- Closes a reducer's rear and carries its motor. Datum: front joint face and main axis; angles from the motor's side, counter-clockwise seen from the rear.
- Case: 157.9 mm spigot, 29 mm long, with O-ring. On a 176 mm circle, 8 mm dowels at 57° and 237°, and M5 threads at 66, 150, 210 and 294°.
- Twelve M8 frame fixings on that circle, from 15°, clamp the case's flange from behind; nuts allowed.
- Inside: a plate 134 mm across to depth 32, a 122 mm gear to 44, its circlip to 46, a 58 × 72 × 8 mm shaft seal from 50.
- Pinion, 42.4 mm across, 79.8 mm off the axis; its two 47 mm bearings fill 46 to 65. Push 301 N, 900 N briefly.
- Motor plate at 68: 46.94 mm spigot, four M6 on 76 mm.
- Cable tube's collar: 74 mm spigot, three M4 on 82 mm at 90, 180 and 270°.
- Grease outlet needed.
- 400 a year.

A push of 900 N is small, so light metal will do, and a hollow shape with two axes suits casting. At 400 a year a sand mould pays where a die wouldn't. The material is A356, with 1.5° of draft, 7 mm walls and one core for the room. That room is 142 mm wide, about 4 mm clear of the turning plate.

Everything that must fit is milled: the 158 mm register, the seal seat, the 46.98 mm bearing bore and the motor's pad. The cable way is 74 mm for the tube's collar, which also lets the 72 mm seal out to the rear.

Notches 14.5 mm wide in the rim let M8 screw heads bear on the case's flange, but leave 1.75 mm to the register, and only 0.75 mm at the mouth of its lead-in. The pad covers the two nearest the motor. Those notches are 18 mm deep and take a nut. Two M10 × 1 ports in the rear wall let grease out.

CAD program (build123d, mm):

```python
"""Gear housing.

z runs to the rear from the front joint face, and +x points toward the motor.
Every _AT is a depth behind the reducer's output face, which lies 38 mm in front of that joint face.
"""

import math
from build123d import *

EDGE = 0.5
SMALL_EDGE = 0.3
MOUTH = 0.4  # chamfer of tapped and reamed holes
SEAT = 0.01  # the dowels' holes are reamed this much under size
HOUSED = 0.02  # M7 or N7 round a bearing's outer ring
SIDE_PLAY = 0.05
DRILL_POINT = 140
PITCH = {4: 0.7, 5: 0.8, 6: 1, 8: 1.25, 10: 1.5}
TAP_DRILL = {4: 3.3, 5: 4.2, 6: 5, 8: 6.8, 10: 8.5}
CLEARANCE = {5: 5.5, 6: 6.6, 10: 10.5}
COUNTERBORE = {5: (9.5, 7), 6: (11, 9), 10: (16.5, 10)}  # diameter, depth
MAIN_W = 12
INPUT_BEARING_D = 47
INPUT_BEARING_W = 9
CRANK_SEAL_D = 72
CRANK_SEAL_W = 8
INPUT_SEAT_D = INPUT_BEARING_D - HOUSED
DISC_T, SPACER_T = 11, 1.8
RING_W = 2 * DISC_T + SPACER_T + 4 * SIDE_PLAY
PLATE_T = 30
FLANGE_D = 190
FLANGE_AT = 24
FLANGE_T = 14
REGISTER_D = 158
BOLT_HOLES = 12
BOLT_CIRCLE = 176
DOWEL_D, DOWEL_ANGLES = 8, (57, 237)
DOWEL_SUNK = 10
DOWEL_PRESS_D = DOWEL_D - SEAT
HOUSING_SCREW = 5
HOUSING_SCREW_ANGLES = (66, 150, 210, 294)
REAR_PLATE_AT = PLATE_T + RING_W
HOUSING_AT = FLANGE_AT + FLANGE_T
CASE_END_AT = REAR_PLATE_AT + MAIN_W + 1
MODULE = 1.25
PINION_TEETH = 30
GEAR_TEETH = 90
HELIX = 20
GEAR_AT = 72
GEAR_W = 10
PINION_W = 12
OFFSET = MODULE * (PINION_TEETH + GEAR_TEETH) / 2 / math.cos(math.radians(HELIX))
CRANK_SEAL_AT = 88
PINION_AT = GEAR_AT - (PINION_W - GEAR_W) / 2
INPUT_BEARING_AT = PINION_AT + PINION_W + 1
BEARING_SPACER_T = 1
INPUT_CLIP_AT = INPUT_BEARING_AT + 2 * INPUT_BEARING_W + BEARING_SPACER_T
PAD_W, PAD_R, PAD_REACH, PAD_AT, PAD_EDGE = 105, 9, 131, 59, 1
DRAFT, CAST_R, BLEND_R, CAST_STOCK = 1.5, 3, 2.5, 3
GATE_FLAT = 93  # where the gate is milled off the rim
RIM_T = 36
NOTCH_W = 14.5  # leaves each flange hole open, and lets the head of an M8 socket screw bear on the steel flange
NUT_NOTCH_DEPTH = 18  # the two under the pad take a nut
REGISTER_DEPTH = CASE_END_AT + 1 - HOUSING_AT
ROOM_D, ROOM_DEPTH, WALL = 142, 47, 7
BOSS_D, BOSS_H, CABLE_WAY_D = 96, 61, 74  # the crank seal is changed through the cable way
GUARD_SCREW, GUARD_THREAD, GUARD_CIRCLE, GUARD_ANGLES = 4, 6, 82, (90, 180, 270)  # for the joint's cable guard tube
SEAL_SHOULDER_D, CLIP_ROOM_DEPTH = 64, ROOM_DEPTH + 1.5
PINION_ROOM_D = 44
PLUG = 10
PLUG_CIRCLE, PLUG_ANGLES, PLUG_BOSS_D, PLUG_BOSS_R = 124, (120, 240), 20, 2  # the grease outlets, M10 x 1
SPIGOT_L = 2.9
SPIGOT_GAP = 0.1
MOTOR_PLATE_AT = INPUT_CLIP_AT + SPIGOT_L + SPIGOT_GAP
PLATE_SCREW = 6
PLATE_SCREW_CIRCLE = 76
PAD_THREAD = 14


def polar(radius, angle):
    return radius * math.cos(math.radians(angle)), radius * math.sin(math.radians(angle))


def on_circle(diameter, angles):
    return [polar(diameter / 2, angle) for angle in angles]


def evenly(count, first=0):
    return [first + 360 * k / count for k in range(count)]


def contour(origin, *corners):
    """A turned contour as (radius, z), from corners (diameter, depth) or (diameter, depth, chamfer)."""
    plain = [Vector(corner[0] / 2, corner[1] - origin) for corner in corners]
    points = []
    for k, corner in enumerate(corners):
        if len(corner) == 2:
            points.append(plain[k])
        else:
            points += [plain[k] + (plain[n % len(plain)] - plain[k]).normalized() * corner[2] for n in (k - 1, k + 1)]
    return [(point.X, point.Y) for point in points]


BOLT_ANGLES = evenly(BOLT_HOLES, 180 / BOLT_HOLES)
NOTCH_ANGLES, NUT_NOTCH_ANGLES = BOLT_ANGLES[1:-1], [BOLT_ANGLES[0], BOLT_ANGLES[-1]]
DOWEL_PLACES = on_circle(BOLT_CIRCLE, DOWEL_ANGLES)
HOUSING_SCREW_PLACES = on_circle(BOLT_CIRCLE, HOUSING_SCREW_ANGLES)
PLUG_PLACES = on_circle(PLUG_CIRCLE, PLUG_ANGLES)
GUARD_PLACES = on_circle(GUARD_CIRCLE, GUARD_ANGLES)
PLATE_SCREW_PLACES = on_circle(PLATE_SCREW_CIRCLE, evenly(4, 45))
PAD_SCREW_PLACES = [(OFFSET + x, y) for x, y in PLATE_SCREW_PLACES]


def half_section(points):
    with BuildSketch(Plane.XZ) as sketch:
        with BuildLine():
            Polyline(*points, close=True)
        make_face()
    return sketch.sketch


def point_length(diameter):
    return diameter / 2 / math.tan(math.radians(DRILL_POINT / 2))


def core_depth(size, thread):
    return thread + 3 * PITCH[size]


def tapped_hole(size, thread, depth=None, mouth=MOUTH, core=None):
    """A tapped hole along +z, with its chamfered mouth and the drill's point."""
    core, depth = core or TAP_DRILL[size], depth or core_depth(size, thread)
    with BuildPart() as hole:
        revolve(half_section(contour(0, (0, 0), (size + 2 * mouth, 0), (size, mouth), (size, thread), (core, thread),
                                     (core, depth), (0, depth + point_length(core)))), Axis.Z)
    return hole.part


def plain_hole(diameter, depth, mouth=MOUTH):
    """A drilled or reamed hole along +z, with its chamfered mouth and the drill's point."""
    with BuildPart() as hole:
        revolve(half_section(contour(0, (0, 0), (diameter + 2 * mouth, 0), (diameter, mouth), (diameter, depth),
                                     (0, depth + point_length(diameter)))), Axis.Z)
    return hole.part


def from_front(places, z=0):
    return [Pos(x, y, z) for x, y in places]


def from_rear(places, z):
    return [Pos(x, y, z) * Rot(180, 0, 0) for x, y in places]


def housing_casting(stock=0):
    """The gear housing's outside. It parts behind the bevel of the pad's front face; stock lies on the faces that are milled."""
    pad_front, pad_top, dome_top = PAD_AT - HOUSING_AT, MOTOR_PLATE_AT - HOUSING_AT, ROOM_DEPTH + WALL
    parting, boss_top = pad_front + PAD_EDGE, BOSS_H + CAST_STOCK
    lean = 2 * math.tan(math.radians(DRAFT))
    dome_d = ROOM_D + 2 * WALL
    with BuildSketch(Plane.XY.offset(parting)) as pad:
        with Locations((PAD_REACH - PAD_W / 2, 0)):
            RectangleRounded(PAD_W, PAD_W, PAD_R)
    with BuildPart() as cove:  # between the rim and the pad's front face
        with BuildSketch(Plane.XZ):
            with Locations((FLANGE_D / 2 + BLEND_R - SMALL_EDGE, pad_front - BLEND_R + SMALL_EDGE)):
                Rectangle(CAST_R, CAST_R, align=(Align.MAX, Align.MIN))
                Circle(BLEND_R, mode=Mode.SUBTRACT)
        revolve(axis=Axis.Z)
        extrude(pad.sketch, -CAST_R - PAD_EDGE, taper=50, mode=Mode.INTERSECT)
    with BuildPart() as casting:
        with BuildSketch(Plane.XZ) as drum:
            Polygon(*contour(0, (0, parting), (FLANGE_D, parting),
                             (FLANGE_D - lean * (RIM_T - parting), RIM_T), (dome_d, RIM_T),
                             (dome_d - lean * (dome_top - RIM_T), dome_top), (BOSS_D, dome_top),
                             (BOSS_D - 2 * CAST_R, boss_top), (0, boss_top)), align=None)
            fillet([v for v in drum.vertices() if v.Y > parting and 0 < v.X <= dome_d / 2], CAST_R)
            fillet([v for v in drum.vertices() if v.Y > parting and v.X > BOLT_CIRCLE / 2], CAST_R / 2)
        revolve(axis=Axis.Z)
        extrude(pad.sketch, pad_top + stock - parting, taper=DRAFT)
        fillet(casting.edges(Select.NEW).filter_by_position(Axis.Z, parting + 1, pad_top), BLEND_R)
        with BuildSketch(Plane.XY.offset(dome_top)):
            with Locations(PLUG_PLACES):
                Circle(PLUG_BOSS_D / 2)
        extrude(amount=BOSS_H + stock - dome_top, taper=10)
        fillet(casting.edges(Select.LAST).group_by(Axis.Z)[0].sort_by(Axis.Y), PLUG_BOSS_R)
        with BuildSketch(Plane.XY.offset(parting)):
            Circle(FLANGE_D / 2)
        extrude(amount=-parting - stock, taper=DRAFT)
        extrude(pad.sketch, -PAD_EDGE, taper=45)
        add(cove.part)
    return casting.part


def gear_room_section(front):
    """The cored room round the rear plate and the crank gear, from z = front."""
    with BuildSketch(Plane.XZ) as room:
        narrow = ROOM_D - 2 * math.tan(math.radians(DRAFT)) * (ROOM_DEPTH - REGISTER_DEPTH)
        wide = ROOM_D + 2 * math.tan(math.radians(DRAFT)) * (REGISTER_DEPTH - front)
        Polygon(*contour(0, (0, front), (wide, front), (narrow, ROOM_DEPTH), (0, ROOM_DEPTH)), align=None)
        fillet(room.vertices().group_by(Axis.Y)[-1].sort_by(Axis.X)[-1], CAST_R)
    return room.sketch


pad_top, seal_floor = MOTOR_PLATE_AT - HOUSING_AT, CRANK_SEAL_AT - HOUSING_AT
seal_mouth = seal_floor + CRANK_SEAL_W + EDGE
head_d, head_depth = COUNTERBORE[HOUSING_SCREW]
with BuildPart() as pinion_room:
    revolve(half_section(contour(
        HOUSING_AT, (0, PINION_AT - 1), (PINION_ROOM_D, PINION_AT - 1), (PINION_ROOM_D, INPUT_BEARING_AT),
        (INPUT_SEAT_D, INPUT_BEARING_AT), (INPUT_SEAT_D, MOTOR_PLATE_AT - EDGE),
        (INPUT_SEAT_D + 2 * EDGE, MOTOR_PLATE_AT), (0, MOTOR_PLATE_AT))), Axis.Z)
with BuildPart() as housing:
    add(housing_casting())
    revolve(gear_room_section(0), Axis.Z, mode=Mode.SUBTRACT)
    # Register with a lead-in for the O-ring, room for the gear's circlip, seal seat, cable way and the guard tube's seat
    revolve(half_section(contour(
        0, (0, 0), (REGISTER_D + 4 * EDGE, 0), (REGISTER_D, 2 * EDGE), (REGISTER_D, REGISTER_DEPTH), (CABLE_WAY_D, REGISTER_DEPTH),
        (CABLE_WAY_D, CLIP_ROOM_DEPTH), (SEAL_SHOULDER_D, CLIP_ROOM_DEPTH), (SEAL_SHOULDER_D, seal_floor),
        (CRANK_SEAL_D, seal_floor), (CRANK_SEAL_D, seal_mouth, EDGE),
        (CABLE_WAY_D, seal_mouth), (CABLE_WAY_D, BOSS_H), (BOSS_D, BOSS_H), (BOSS_D, pad_top), (0, pad_top))), Axis.Z, mode=Mode.SUBTRACT)
    with Locations((OFFSET, 0)):
        add(pinion_room.part, mode=Mode.SUBTRACT)
    # Notches behind the flange's holes
    for angles, depth in ((NOTCH_ANGLES, RIM_T + 1), (NUT_NOTCH_ANGLES, NUT_NOTCH_DEPTH)):
        with BuildSketch():
            for angle in angles:
                with Locations(polar(FLANGE_D / 2, angle)):
                    SlotCenterToCenter(FLANGE_D - BOLT_CIRCLE, NOTCH_W, rotation=angle)
        extrude(amount=depth, mode=Mode.SUBTRACT)
    with Locations(from_rear(GUARD_PLACES, BOSS_H)):
        add(tapped_hole(GUARD_SCREW, GUARD_THREAD), mode=Mode.SUBTRACT)
    with Locations(DOWEL_PLACES):
        add(plain_hole(DOWEL_PRESS_D, DOWEL_SUNK + 1), mode=Mode.SUBTRACT)
    with Locations(from_front(HOUSING_SCREW_PLACES, RIM_T)):
        CounterBoreHole(CLEARANCE[HOUSING_SCREW] / 2, head_d / 2, head_depth)
    with Locations(from_rear(PAD_SCREW_PLACES, pad_top)):
        add(tapped_hole(PLATE_SCREW, PAD_THREAD), mode=Mode.SUBTRACT)
    with Locations(PLUG_PLACES):
        Hole(PLUG / 2)
    split(bisect_by=Plane.YZ.offset(-GATE_FLAT))

result = housing.part
```
